Loose soil gives a smooth wheel little grip. This part is one of the blades round a rover's wheel; 120 are needed a year.

Positions are taken from the wheel axis and the blade's own centre line.

- It sits on a hoop of 100 mm outside radius, 28 mm wide.
- The hoop has 5 mm holes at ±7°, in the middle of its width, for 4.8 mm blind rivets with 9.5 mm heads.
- The tip must reach a radius of 125 mm.
- Blades repeat every 30°. A 9.5 mm screw head may sit midway between two of them, so nothing may lie beyond 12° from the centre line.
- The tip may take 65 N at 15° to the blade, or 12 N square to it from drive torque.
- Dry, abrasive simulant; low mass matters.

A T section gives foot and blade in one piece, and a slice 28 mm long matches the hoop. With 120 a year, slicing 6063 section and drilling in a jig is enough work for each; the blades are then anodised.

The section is 40 mm across the foot, 25 mm high and 1.5 mm thick. The foot is pressed to the hoop's 100 mm radius along the bar, before slicing, so the two rivets only clamp and do not bend it into place. The foot ends 11.4° from the centre line, clear of the screw head.

The slanted 65 N has 65 × sin 15° = 17 N across the blade. Over 23.5 mm that gives 0.4 N·m and about 38 MPa at the root, well within 6063-T6. Fillets of 1 mm ease the corners there.

The model, in build123d:

```python
"""Grouser. Its origin lies on the hoop's outside, on the blade's centre line and at mid-width; x points outward, and the wheel axis runs along z at x = -100."""

from math import tan
from build123d import *

RIM_D = 200
RIM_W = 28
FOOT_L = 40
GROUSER_H = 25
GROUSER_T = 1.5
GROUSER_FILLET = 1
RIVET_HOLE = 5
RIVET_ANGLE = 7
RIM_R = RIM_D / 2
TIP_R = RIM_D / 2 + GROUSER_H


def radial(angle, r):
    """A frame at radius r whose z points away from the wheel axis."""
    return Rot(0, 0, angle) * Pos(r, 0, 0) * Rot(0, 90, 0)


def grouser_section():
    """A T whose foot has the rim's radius before it is fitted, so its rivets only clamp; the blade points along x."""
    with BuildSketch() as section:
        with Locations((-RIM_R, 0)):
            Circle(RIM_R + GROUSER_T)
            Circle(RIM_R, mode=Mode.SUBTRACT)
        spread = TIP_R * tan(FOOT_L / 2 / (RIM_R + GROUSER_T / 2))
        Polygon((-RIM_R, 0), (GROUSER_H, -spread), (GROUSER_H, spread), align=None, mode=Mode.INTERSECT)
        with Locations((GROUSER_T / 2, 0)):
            Rectangle(GROUSER_H - GROUSER_T / 2, GROUSER_T, align=(Align.MIN, Align.CENTER))
        fillet(section.vertices().sort_by_distance((0, 0, 0))[:2], GROUSER_FILLET)
    return section.sketch


GROUSER_HOLES = [Pos(-RIM_R, 0, 0) * radial(way * RIVET_ANGLE, RIM_R + GROUSER_T) for way in (-1, 1)]

with BuildPart() as grouser:
    extrude(grouser_section(), amount=RIM_W / 2, both=True)
    with Locations(*GROUSER_HOLES):
        Cylinder(RIVET_HOLE / 2, 4 * GROUSER_T, mode=Mode.SUBTRACT)

result = grouser.part
```
